- Job: the visible, pointed body of a toy cat's ear, which a child can also thread on a 3.5 mm lace.
- Hold: the ear hangs on its seat by only 1.7 N, so the whole ear should stay under 10 g. The ear may turn to any angle on its seat.
- Lid: a round seat, 26 mm across and 1.5 thick at its rim. Its spigot, 21.7 across, rises to z = 3 above the seat and has a notch 1.3 wide at +y. The rim carries the weld's energy director, a ridge 0.3 high on a 24 mm circle. Lid and shell must meet in one position only.
- Liner: a 7 mm tube crosses the axis at z = 13, dipping 7 degrees toward +x. Its ends follow the inside of the wall, less 0.05 for glue: on its centre line they lie 9.3 mm from the axis on +x and 8.6 on -x, and are sealed to this piece there. Two unequal tabs key it to the lid.
- Use: 110 N thumb presses, 850 mm drops, warm soapy water. Children of three handle it, so the point must be blunt.
- Volume: 10,000 a year.

An ear that turns to any angle looks right only if it is round, so the shell is a body of revolution: an ogive that starts at the seat's 26 mm and closes about 31 mm up. The tip is rounded to 1 mm.

I mould it in ABS with a 2 mm wall, which keeps it light and lets it be welded to the lid. The curve narrows all the way up, so the part draws tip first without added draft.

The lace mouths are cut by two side cores, square to the axis. They start at 4.65 mm and sit at z = 11.8 and 14.1, where the slanting tube meets the wall.

Inside at +y a rib 1 mm wide stands 1 mm proud of the wall and enters the lid's notch with 0.15 mm each side. That clocks the lid, and with it the liner, to the mouths. The open rim is a plain flat ring at z = 1.5, ready for the weld.

CAD program (FreeCAD, mm):

```python
"""Ear shell."""

import math

import FreeCAD as App
import Part
from FreeCAD import Vector

SIDE = 30.0                                   # half the length of a mouth's cut, which so runs clear of the ear
EDGE_R = 1.5
BORE = 4.8                                    # stringing bore
DRAFT = 0.6                                   # degrees, on the key and the mouths
LIMB_WALL = 2.0                               # the ear's wall
RIB = 1.0
PLAY = 0.15
OVERRUN = 1.0                                 # how far a feature runs on into its neighbour
EAR_ROOT, EAR_L, EAR_TIP_R = 26.0, 31.5, 1.0
EAR_ARC = (EAR_L ** 2 + (EAR_ROOT / 2) ** 2) / EAR_ROOT
EAR_BORE_Z, EAR_BORE_SLANT = 13.0, 7
EAR_REACH = (9.5, 8.8)                        # from the axis to 0.2 beyond the inside of the wall; sets each mouth's height and start
SEAM = EDGE_R                                 # lid to shell, where the rounded edge ends


def cross_mouths(z, slant, reach):
    """Where the two mouths of a cross bore start, inside the wall, and which way they go."""
    slope = -math.tan(math.radians(slant))    # the bore dips toward +x
    # Square to the module for their side cores
    return [(Vector(way * (r - LIMB_WALL - OVERRUN), 0, z + way * r * slope), Vector(way, 0, 0))
            for way, r in zip((1, -1), reach)]


EAR_MOUTHS = cross_mouths(EAR_BORE_Z, EAR_BORE_SLANT, EAR_REACH)


def mouth(start, direction, diameter=BORE - PLAY, draft=DRAFT):
    """A hole that is drafted for its core, such as one end of a stringing bore: from that point outward."""
    length = 2 * SIDE
    radius = diameter / 2
    return Part.makeCone(radius, radius + length * math.tan(math.radians(draft)), length, start, direction)


def arc(x, z, radius, start, end):
    """An arc in the XZ plane about (x, z), between two angles in radians."""
    return Part.Arc(*[Vector(x + radius * math.cos(a), 0, z + radius * math.sin(a))
                      for a in (start, (start + end) / 2, end)]).toShape()


def rectangle(width, depth, y, z):
    """A level rectangle, centred on (0, y, z)."""
    return Part.makePolygon([Vector(i * width / 2, y + j * depth / 2, z)
                             for i, j in ((-1, -1), (1, -1), (1, 1), (-1, 1), (-1, -1))])


def ogive(inset=0.0):
    """The ear; with an inset, the room inside it."""
    centre = EAR_ROOT / 2 - EAR_ARC
    radius = EAR_ARC - inset
    tip_z = math.sqrt((radius - EAR_TIP_R) ** 2 - centre ** 2)
    tip_angle = math.atan2(tip_z, -centre)
    if inset:
        root_x, root_angle = centre + radius, 0.0
        edges = []
    else:
        root_angle = math.asin(EDGE_R / (radius - EDGE_R))
        root_x = centre + (radius - EDGE_R) * math.cos(root_angle)
        edges = [arc(root_x, EDGE_R, EDGE_R, -math.pi / 2, root_angle)]
    edges += [
        arc(centre, 0, radius, root_angle, tip_angle),
        arc(0, tip_z, EAR_TIP_R, tip_angle, math.pi / 2),
        Part.LineSegment(Vector(0, 0, tip_z + EAR_TIP_R), Vector(0, 0, 0)).toShape(),
        Part.LineSegment(Vector(0, 0, 0), Vector(root_x, 0, 0)).toShape(),
    ]
    return Part.Face(Part.Wire(edges)).revolve(Vector(0, 0, 0), Vector(0, 0, 1), 360)


# key that clocks the lid
key_y = EAR_ROOT / 2 - LIMB_WALL
key_l = EAR_L / 2
key_growth = 2 * key_l * math.tan(math.radians(DRAFT))
key = Part.makeLoft([rectangle(RIB, 2 * RIB, key_y, 0),
                     rectangle(RIB + key_growth, 2 * RIB + key_growth, key_y, key_l)], True, True)
room = ogive(LIMB_WALL).cut(key)

above_seam = Part.makeBox(2 * EAR_ROOT, 2 * EAR_ROOT, 2 * EAR_L, Vector(-EAR_ROOT, -EAR_ROOT, SEAM))
shell = ogive().common(above_seam)
shell = shell.cut(room)
for start, direction in EAR_MOUTHS:
    shell = shell.cut(mouth(start, direction))

result = shell
Part.show(result)
```
